- Fork that ties one end of a front suspension damper to a flat steel face, to which it is welded.
- Datum: the axis of the M10 bolt through the damper's eye. The eye is 24 mm wide and 26 mm in diameter.
- The damper leans 21° from square to the steel face, in the plane that holds the bolt. The bolt axis crosses the damper's line 30 mm from that face.
- Half of the forks stand on a wide plate. The others stand on a 30 mm square steel tube that runs in the plane of the lean. Its 4 mm corner radii leave 22 mm of flat, and its middle lies 2 mm off the damper's line, toward the fork's closed side.
- The damper widens to 50 mm at 21 mm from the bolt, so the fork must end before that.
- Peak load 2.7 kN along the damper.
- Mud and water. The damper is changed in a field workshop.
- Needed: 120 a year, for one hand of lean.

A length of steel channel is already a fork, so I saw it from 30 × 35 mm section in S235 and put the lean into one end as a 21° mitre. The fork then stands on the flat face without a wedge, and the damper isn't bent at its eye.

The cheeks are milled to 24.3 mm inside. That leaves 0.15 mm a side for the eye, so the inner faces must stay free of paint. Bare steel rusts in mud and water, and rust would fill that gap and hold the eye fast, so I have the faces coated with water-resistant grease after painting, and wiped clean and greased afresh whenever a damper goes in. A 1 mm lead-in at the open edges helps the eye in.

The bolt hole is 10.5 mm, 17 mm from the channel's floor, so the eye's 13 mm radius clears by 4 mm. The fork runs 13 mm past the bolt and stops 8 mm short of the damper's wide part. Each cheek is 2.85 mm thick, and the bolt presses on the pair with 2,700 / (2 × 2.85 × 10) = 47 MPa.

On the tube the 35 mm deep foot overhangs: the channel's floor misses the flat, and each cheek meets 22 mm of it. Welds along the two cheeks with a 2 mm throat carry 2,700 / (2 × 22 × 2) = 31 MPa. The damper's line runs 2 mm off their middle, which adds 2,700 × 2 × 6 / (2 × 2 × 22²) = 17 MPa at their ends on the open side. S235 bears both together easily.

CAD program (FreeCAD, mm):

```python
"""Left clevis."""

import math
import FreeCAD as App
import Part
from FreeCAD import Vector

CLEVIS, CLEVIS_HOLE, CLEVIS_RISE, CLEVIS_OVER = (30, 35, 3), 20, 30, 13
CLEVIS_PLAY, CLEVIS_LEAD = 0.3, 1  # the cheeks are milled this much wider than the eye, with a lead-in, and are greased inside, not painted
DAMPER_LEAN = 21
EYE_W = 24
CLEAR = {3: 3.4, 4: 4.5, 5: 5.5, 6: 6.6, 8: 9, 10: 10.5}


def polar(radius, degrees):
    return radius * math.cos(math.radians(degrees)), radius * math.sin(math.radians(degrees))


def both_halves(points):
    """A half outline, from bottom to top on the plus side, with its mirror image."""
    return [*points, *[(-p[0], *p[1:]) for p in points[::-1]]]


def prism(corners, direction):
    """A polygon with the given corners, extruded along direction."""
    wire = Part.makePolygon([Vector(*c) for c in [*corners, corners[0]]])
    return Part.Face(wire).extrude(direction)


side = 1

(width, depth, wall), cheek = CLEVIS, (EYE_W + CLEVIS_PLAY) / 2
tip, floor = depth - CLEVIS_HOLE, wall - CLEVIS_HOLE
piece = prism(
    both_halves([
        (width / 2, -CLEVIS_HOLE, CLEVIS_OVER),
        (width / 2, tip, CLEVIS_OVER),
        (cheek + CLEVIS_LEAD, tip, CLEVIS_OVER),
        (cheek, tip - CLEVIS_LEAD, CLEVIS_OVER),
        (cheek, floor, CLEVIS_OVER),
    ]),
    Vector(0, 0, -2 * CLEVIS_RISE),
)

# lead-in at the free end
lead_in = prism(
    both_halves([(cheek, floor, CLEVIS_OVER - CLEVIS_LEAD), (cheek + CLEVIS_LEAD, floor, CLEVIS_OVER)]),
    Vector(0, depth, 0),
)
piece = piece.cut(lead_in)

# everything below the leaning end goes
across, along = polar(1, 90 - side * DAMPER_LEAN)
below = prism(
    [
        (-width, -depth, -(CLEVIS_RISE - across * width) / along),
        (width, -depth, -(CLEVIS_RISE + across * width) / along),
        (width, -depth, -3 * CLEVIS_RISE),
        (-width, -depth, -3 * CLEVIS_RISE),
    ],
    Vector(0, 2 * depth, 0),
)
piece = piece.cut(below)

piece = piece.cut(Part.makeCylinder(CLEAR[10] / 2, width, Vector(-width / 2, 0, 0), Vector(1, 0, 0)))

result = piece.removeSplitter()
Part.show(result)
```
